Three spring tines loosen the soil behind the robot. They sit on a 44.45 mm square crossbar with corners rounded to 2 mm, and a pair of equal pieces must hang this bar under the tool pole. Datum: the front bolt hole in the pole, x forward, z up.

The pole is 63.5 mm square, painted, with 12.3 mm cross holes every 45 mm along its middle height. The crossbar's centre belongs at (−270, −147), square to the pole, so that the middle tine's curl just passes underneath. The tines stand behind the bar, and their curls pass over its top.

Each tine may drag backward with 400 N, about 430 mm below the bar's centre; all three can do so together. Stones add shocks of perhaps three times that. The carrier must come off the pole for other work. Abrasive soil, wet storage. 80 a year.

Flat plates on both sides of the pole make a fork that slips over it from below. They are laser-cut from 7.9 mm S235 and welded to the crossbar 64.7 mm apart, which leaves 1.2 mm of play over the paint.

Each has a 44.7 mm square window for the bar. The bar can't turn in it, so the weld isn't alone in holding the tines' torque.

Two M12 bolts, 90 mm apart, use every second hole of the pole. The full drag makes 1,200 N × 577 mm = 690 N m about the pole's middle, or 7.7 kN a bolt: some 40 MPa of bearing pressure on each plate. The holes are drilled in line after welding.

Between pole and bar the plate tapers to an arm 72 mm high. There 1,200 N × 430 mm bends the pair with 38 MPa, and a threefold shock with about 115. Wide radii lead the arm into the part beside the pole.

CAD program (CadQuery, mm):

```python
"""Tine clamp. x points forward and z up, but the origin is the robot's: the front bolt hole, the brief's datum, lies at x = -1530, z = 815."""

import cadquery as cq

PLATE_8 = 7.94
POLE_Z = 815
POLE_HOLES, POLE_HOLE = [-1035 - 45 * k for k in range(24)], 12.3
TINE_CLAMP_BOLTS = POLE_HOLES[11:14:2]
CLAMP_TOP = POLE_Z + 37
TINE_BAR = 44.45
TINE_BAR_AT = (-1800, 668)


def make_clamp_plate(corners, bolts, bar_at, bar, lean, corner=5):
    """One of a pair that is bolted to the pole's sides and welded round a cross member."""
    plate = (
        cq.Workplane("XZ")
        .polyline([(u, v) for u, v, _ in corners])
        .close()
        .pushPoints([(x, POLE_Z) for x in bolts])
        .circle(POLE_HOLE / 2)
        .extrude(PLATE_8 / 2, both=True)
    )
    for u, v, radius in corners:
        plate = plate.edges(cq.selectors.NearestToPointSelector((u, 0, v))).fillet(radius)

    cross_member = (
        cq.Workplane("XZ")
        .rect(bar + 0.25, bar + 0.25)
        .extrude(PLATE_8, both=True)
        .edges("|Y")
        .fillet(corner)
        .rotate((0, 0, 0), (0, -1, 0), -lean)
        .translate((bar_at[0], 0, bar_at[1]))
    )
    return plate.cut(cross_member)


corners = ((-1645, CLAMP_TOP, 8), (-1645, 745, 40), (-1700, 704, 40), (-1838, 704, 12), (-1838, 632, 12), (-1548, 632, 25), (-1476, 777, 25), (-1476, CLAMP_TOP, 8))

result = make_clamp_plate(corners, TINE_CLAMP_BOLTS, TINE_BAR_AT, TINE_BAR, 0, 1.5)
```
